This ring joins a robot hand to its arm, 150 a year, for dry indoor use, and carries an 80 N pull and a bending moment of 7.6 N m. Measured from the wrist face along the axis, the arm's 43 mm spigot enters 7 mm and is held by four radial M3 screws at 4.5 mm, 90 degrees apart, the first toward the back; the hand's frame meets the collar at 11 mm on a foot 18 mm high and 32 mm wide, with a central 3 mm dowel and M3 countersunk screws 5 mm above and below the axis and 9 mm to each side. Two covers, 48.6 mm across outside and at least 45.4 mm inside, lap it beyond 11 mm; a 14 x 5.4 mm connector with 1.5 mm corners passes through 10.7 mm toward the back, and a cuff needs three M1.6 threads at 8.8 mm, at 153, 180 and 212 degrees from the back toward the thumb side.

The spigot carries the hand, so its fit comes first: a 43 H8 socket, 7.5 mm deep, with a 0.5 mm lead-in. Everything that matters is round about one axis, so I turn the collar from 6061, then drill and slot its floor on the mill.

The outside is 49 mm at the face and tapers to 48.6 mm, flush with the covers. That leaves 2.9 mm of wall round the spigot for the arm's screws. A floor 3.5 mm thick closes the socket and takes the frame's four screws, with their heads sunk so that the spigot can pass. Under 7.6 N m the foot tips about its edge, and the two farther screws carry about 250 N each, which M3 bears easily.

A rim 45 mm across and 2 mm long backs the joint with the covers. They lap it with play, and their own screws locate them. The connector's slot is 0.05 mm larger all round, for glue. The cuff's threads go 4 mm into the solid edge of the floor, clear of the socket.

CAD program (FreeCAD, mm):

```python
"""Wrist collar."""

import FreeCAD as App
import Part
from FreeCAD import Vector


SLIP = 0.05                          # the locating hole over its dowel
LEAD_IN = 0.3
CLEAR = {1.6: 1.8, 2: 2.2, 2.5: 2.7, 3: 3.4}
COLLAR_D, COLLAR_WAIST_D, COLLAR_L, COLLAR_EDGE = 49, 48.6, 11, 0.4
SOCKET_D, SOCKET_DEPTH, SOCKET_LEAD_IN = 43, 7.5, 0.5
RIM_D, RIM_BORE, RIM_L = 45, 42, 2   # the covers lap this rim
ARM_SCREW_X, ARM_HOLE_D = 4.5, 3.2
CUFF_HOLE_X, CUFF_HOLE_ANGLES, CUFF_HOLE_DEPTH = 8.8, (-32, 0, 27), 4
FOOT_SCREWS = [(y, z) for y in (-5, 5) for z in (-9, 9)]
FOOT_DOWEL = 3
SINK_D = 6.8
INLET_Y = 10.7
INLET_W = 14
INLET_H = 5.4
INLET_R = 1.5
GLUE_GAP = 0.05
FAR = 60


def collar_radius(x):
    return (COLLAR_D + (COLLAR_WAIST_D - COLLAR_D) * x / COLLAR_L) / 2


def collar_holes():
    """Radial holes, plain for the arm's screws and tapped for a cuff: x, diameter, depth, angle from the back toward the thumb side."""
    arm = [(ARM_SCREW_X, ARM_HOLE_D, (COLLAR_D - SOCKET_D) / 2 + 0.5, angle) for angle in range(0, 360, 90)]
    return arm + [(CUFF_HOLE_X, 1.6, CUFF_HOLE_DEPTH, 180 - angle) for angle in CUFF_HOLE_ANGLES]


def countersunk_hole(radius, sink_radius, depth, mouth, turn):
    """Cutter for a hole with a 90 degree countersink, open above its mouth."""
    hole = Part.makeCylinder(radius, depth, Vector(0, 0, -depth))
    sink = Part.makeCone(0, sink_radius, sink_radius, Vector(0, 0, -sink_radius))
    above = Part.makeCylinder(sink_radius, depth)
    cutter = hole.multiFuse([sink, above])
    cutter.Placement = App.Placement(mouth, turn)
    return cutter


radius, waist = COLLAR_D / 2, COLLAR_WAIST_D / 2
profile = [
    (COLLAR_L, waist), (COLLAR_L, RIM_D / 2), (COLLAR_L + RIM_L - COLLAR_EDGE, RIM_D / 2), (COLLAR_L + RIM_L, RIM_D / 2 - COLLAR_EDGE),
    (COLLAR_L + RIM_L, RIM_BORE / 2), (COLLAR_L, RIM_BORE / 2), (COLLAR_L, 0), (SOCKET_DEPTH, 0), (SOCKET_DEPTH, SOCKET_D / 2),
    (SOCKET_LEAD_IN, SOCKET_D / 2), (0, SOCKET_D / 2 + SOCKET_LEAD_IN), (0, radius - COLLAR_EDGE), (COLLAR_EDGE, radius), (COLLAR_L, waist)]
face = Part.Face(Part.makePolygon([Vector(x, y, 0) for x, y in profile]))
collar = face.revolve(Vector(0, 0, 0), Vector(1, 0, 0), 360)

collar = collar.cut(Part.makeCylinder((FOOT_DOWEL + SLIP) / 2, FAR, Vector(0, 0, 0), Vector(1, 0, 0)))

inlet_h, inlet_w = INLET_H + 2 * GLUE_GAP, INLET_W + 2 * GLUE_GAP
inlet = Part.makeBox(COLLAR_L, inlet_h, inlet_w, Vector(0, INLET_Y - inlet_h / 2, -inlet_w / 2))
inlet = inlet.makeFillet(INLET_R + GLUE_GAP, [e for e in inlet.Edges if e.BoundBox.XLength > COLLAR_L / 2])
collar = collar.cut(inlet)

turn = App.Rotation(Vector(0, 1, 0), -90)
for y, z in FOOT_SCREWS:
    collar = collar.cut(countersunk_hole(
        CLEAR[3] / 2, SINK_D / 2, COLLAR_L - SOCKET_DEPTH + 0.5, Vector(SOCKET_DEPTH, y, z), turn))

for x, size, depth, angle in collar_holes():
    turn = App.Rotation(Vector(1, 0, 0), angle - 90)
    mouth = turn.multVec(Vector(x, 0, collar_radius(x)))
    collar = collar.cut(countersunk_hole(size / 2, size / 2 + LEAD_IN, depth, mouth, turn))

result = collar.removeSplitter()
Part.show(result)
```
